Fitters reach the hose connections of an air valve through a round 60 mm hole in the 20 mm steel front of a welding machine's cabinet, and in use that hole must be shut. Four M5 threads, 9 mm deep, lie round it on an 80 mm circle, for button-head screws with heads 9.5 mm across. Mains parts share the cabinet, so the hole may only be opened with a tool; it sees workshop dust and the odd knock but no steady load, and 60 closures are needed a year.

A flat disc does this job. It is opened only for service, so four screws are enough and a hinge would add nothing; they also meet the demand for a tool.

I cut it by laser from 6 mm S235 plate, drill it in a jig and paint it. At 60 a year a pressed lid would not repay its die.

The diameter follows from the screws. Heads of 9.5 mm on an 80 mm circle reach out to 89.5 mm, and a 96 mm disc leaves about 3 mm of plate round them. It then overlaps the 60 mm hole by 18 mm on every side, so dust has no straight way in.

The four holes are 5.5 mm, which gives the M5 screws some play against the wall's threads. Through 6 mm of plate, a screw 12 mm long still has 6 mm of thread in the wall and doesn't reach its bottom.

The part in CadQuery (millimetres):

```python
"""Hand cover."""

import cadquery as cq

CLEARANCE = {3: 3.4, 4: 4.5, 5: 5.5, 6: 6.6, 8: 9, 10: 11, 12: 13.5}
HAND_COVER = (96, 6)
HAND_COVER_SCREWS = (80, 4)

diameter, thickness = HAND_COVER
screw_circle, screw_count = HAND_COVER_SCREWS

result = (
    cq.Workplane("XY")
    .circle(diameter / 2)
    .extrude(thickness)
    .faces(">Z")
    .workplane()
    .polarArray(screw_circle / 2, 0, 360, screw_count)
    .hole(CLEARANCE[5])
)
```
